At one front corner of a robot cleaner, a spinning brush flicks dirt from the wall into the main brush's path. This part is its body: it joins the bristle tufts to a hard hub.

Heights are above the floor, on the brush's vertical axis. The acetal hub has a 15 mm flange from 8 to 9.4 mm, pierced by four 1.8 mm holes on a 5.8 mm radius. Above it stands a block of 10.6 x 8 mm with a square socket, which must stay open. The robot's underside is dished to 14.6 mm within 16 mm of the axis and comes down to 10 mm about 41 mm out.

The tufts are nylon, about 36 mm long with a 2.2 mm root. Their tips have to sweep a radius of 65 mm and stay on the floor. It turns at 160 rpm with up to 0.08 N·m, and hits chair legs and cables all day. 300,000 a year.

Because the arms strike furniture constantly, they must bend and recover. The body is a soft TPE, injection moulded over the hub and the tufts' roots in one shot. It flows through the flange's four holes, which lock the two together even where they don't bond.

Three arms start at 11 mm height and droop by 12°. Unbent, the tufts' centre line would end 2.8 mm below the floor at 65 mm radius, so the floor always keeps the bristles pressed down. The arms themselves end at 35 mm radius, a little over 1 mm clear of the floor.

Each arm tapers from 3.8 to 3.4 mm for flexibility, then swells to 4.6 mm round the tuft. That leaves 1.2 mm of TPE about the root over a 6 mm grip.

The middle is a shallow dome 22 mm across, lowest at 5.4 mm, that slides over cables. Its raised ring stops at 11.6 mm, under the robot's dish.

The part in CadQuery (millimetres):

```python
"""Side brush. Three soft arms, moulded round the hub's flange and the roots of their tufts."""

import math
import cadquery as cq

DRAFT = 0.6
SIDE_ARM_R = 36
SIDE_DROOP = 12
SIDE_HUB_Z = 11
SIDE_SQUARE = 5
SIDE_SHAFT_D, SIDE_SQUARE_Z, SIDE_FLANGE_Z, SIDE_RING_TOP = 7.8, (9.6, 15), 8, 11.6


def polar(r, angle):
    return r * math.cos(math.radians(angle)), r * math.sin(math.radians(angle))


TUFT_ROOT = SIDE_ARM_R - 6
CLIP_R = SIDE_SHAFT_D / 2 + 0.05


def make_side_brush_hub():
    """The hard core of the brush, with a pierced flange that keys the soft arms on."""
    floor, top = SIDE_SQUARE_Z
    flange = (
        cq.Workplane("XY", origin=(0, 0, SIDE_FLANGE_Z))
        .circle(15 / 2)
        .pushPoints([polar(5.8, a) for a in (60, 120, 240, 300)])
        .circle(1.8 / 2)
        .extrude(floor - 0.2 - SIDE_FLANGE_Z)
    )
    block = (
        cq.Workplane("XY", origin=(0, 0, floor - 0.2))
        .placeSketch(cq.Sketch().rect(2 * CLIP_R + 2.7, SIDE_SQUARE + 3).vertices().fillet(1.5))
        .extrude(top - floor, taper=DRAFT)
    )
    return flange.union(block)


hub = make_side_brush_hub()

brush = (
    cq.Workplane("XZ")
    .moveTo(0, 5.4)
    .threePointArc((6, 5.9), (11, 7.6))
    .lineTo(10.6, SIDE_RING_TOP)
    .lineTo(8.8, SIDE_RING_TOP)
    .lineTo(8.2, 10.6)
    .lineTo(0, 10.6)
    .close()
    .revolve(360, (0, 0), (0, 1))
)

arm = (
    cq.Workplane("XZ")
    .polyline([
        (0, 9.4), (1.9, 9.4), (1.7, TUFT_ROOT - 3), (2.3, TUFT_ROOT - 1),
        (2.3, SIDE_ARM_R), (1.1, SIDE_ARM_R), (1.1, TUFT_ROOT), (0, TUFT_ROOT),
    ])
    .close()
    .revolve(360, (0, 0), (0, 1))
    .rotate((0, 0, 0), (0, 1, 0), 90 + SIDE_DROOP)
    .translate((0, 0, SIDE_HUB_Z))
)
for k in range(3):
    brush = brush.union(arm.rotate((0, 0, 0), (0, 0, 1), 60 + 120 * k))

result = brush.cut(hub)
```
